Job: hold a motor in the gear case of a powered prosthesis, lead its heat into the case, and carry the idler that tensions its belt. Turning the part about the motor's axis must swing the idler against the belt.

Measured along that axis from the case's outer face, inward positive:
- The case has a 34 mm bore from −7 to 2.5 mm. Two M3 set screws in it press inward at −3.5 mm. The part goes in from inside the case.
- The motor is 30 mm across and goes in from outside. Its front face lies at 9 mm, with a 16 × 1.5 mm pilot and three M3 threads on a 22 mm circle.
- The motor's pulley, 13 mm over its flanges, begins at 11.9 mm.
- The idler is three bearings, 8 × 16 × 5 mm, from 13 to 28 mm, with their axis 16.5 mm from the motor's.

Peak motor torque is 0.86 Nm; walking heat is about 21 W. Ten a year.

Heat and tensioning both point to a close-fitting aluminium sleeve that can turn. It is 7075-T6, turned and bored, and then the rim and the idler's post are milled out of the closed end. Post and cup are one piece, so the idler's distance from the motor can't shift.

The bore is 30.06 mm, which leaves 0.03 mm all round for heat-conducting paste. The outside is 33.97 mm, so the cup turns in the case until the set screws lock it. A 36 mm rim rests on the case's floor and sets the depth.

The closed end is 2.5 mm thick. That sinks the motor's countersunk screws and still leaves 0.4 mm under the pulley. The rim has an ear of 5 mm radius beneath the post. The post starts at 9.5 mm across, which makes a shoulder for the first bearing's inner ring, and goes on at 7.98 mm, so that the bearings slip on with retaining compound.

The part in CadQuery (millimetres):

```python
"""Motor cup."""

import math
import cadquery as cq

BELT_WIDTH = 15
IDLER_ARM, IDLER_BEARING, IDLER_FOOT = 16.5, (8, 16, 5), 9.5
BELT_Z = 20.5
BELT_EDGES = (BELT_Z - BELT_WIDTH / 2, BELT_Z + BELT_WIDTH / 2)
PLAY = 0.03
BOND = 0.02  # room for retaining compound
LEAD_IN = 0.3
FLOOR = 2.5
COLLAR_HEIGHT = 7
MOTOR_D = 30
MOTOR_FACE = 9
MOTOR_PILOT = (16, 1.5)
MOTOR_SCREWS = (22, 3, 60)  # pitch circle, count, start angle
CUP_D, CUP_BORE, CUP_FLOOR, CUP_RIM, CUP_EAR = 34, MOTOR_D + 0.06, 2.5, 36, 5
CLEARANCE = {2: 2.2, 2.5: 2.7, 3: 3.4, 4: 4.5, 6: 6.6, 8: 9}

CUP_MOUTH, CUP_TOP = -COLLAR_HEIGHT - 2, MOTOR_FACE + CUP_FLOOR
IDLER_POST = IDLER_BEARING[0] - BOND

spigot = (
    cq.Workplane("XY", origin=(0, 0, CUP_MOUTH))
    .circle((CUP_D - PLAY) / 2)
    .extrude(FLOOR - CUP_MOUTH)
)

# The rim and the ear, joined by their common tangents
rim = CUP_RIM / 2
c = (rim - CUP_EAR) / IDLER_ARM
s = math.sqrt(1 - c**2)
flange = (
    cq.Workplane("XY", origin=(0, 0, FLOOR))
    .moveTo(rim * c, -rim * s)
    .lineTo(IDLER_ARM + CUP_EAR * c, -CUP_EAR * s)
    .threePointArc((IDLER_ARM + CUP_EAR, 0), (IDLER_ARM + CUP_EAR * c, CUP_EAR * s))
    .lineTo(rim * c, rim * s)
    .threePointArc((-rim, 0), (rim * c, -rim * s))
    .close()
    .extrude(CUP_TOP - FLOOR)
)

foot = (
    cq.Workplane("XY", origin=(IDLER_ARM, 0, CUP_TOP))
    .circle(IDLER_FOOT / 2)
    .extrude(BELT_EDGES[0] - CUP_TOP)
)
post = (
    cq.Workplane("XY", origin=(IDLER_ARM, 0, BELT_EDGES[0]))
    .circle(IDLER_POST / 2)
    .extrude(BELT_EDGES[1] - BELT_EDGES[0])
    .faces(">Z")
    .chamfer(LEAD_IN)
)

bore = (
    cq.Workplane("XY", origin=(0, 0, CUP_MOUTH))
    .circle(CUP_BORE / 2)
    .extrude(MOTOR_FACE - CUP_MOUTH)
)

cup = (
    spigot.union(flange)
    .union(foot)
    .union(post)
    .cut(bore)
    .faces("<Z")
    .edges()
    .chamfer(LEAD_IN)
)

# Holes for the motor's pilot and for ISO 10642 heads, which lie flush at top
screw_circle, screw_count, screw_start = MOTOR_SCREWS
cup = (
    cup.copyWorkplane(cq.Workplane("XY", origin=(0, 0, CUP_TOP)))
    .pushPoints([(0, 0)])
    .hole(MOTOR_PILOT[0])
    .polarArray(screw_circle / 2, screw_start, 360, screw_count)
    .cskHole(CLEARANCE[3], 2.24 * 3, 90)
)

result = cup
```
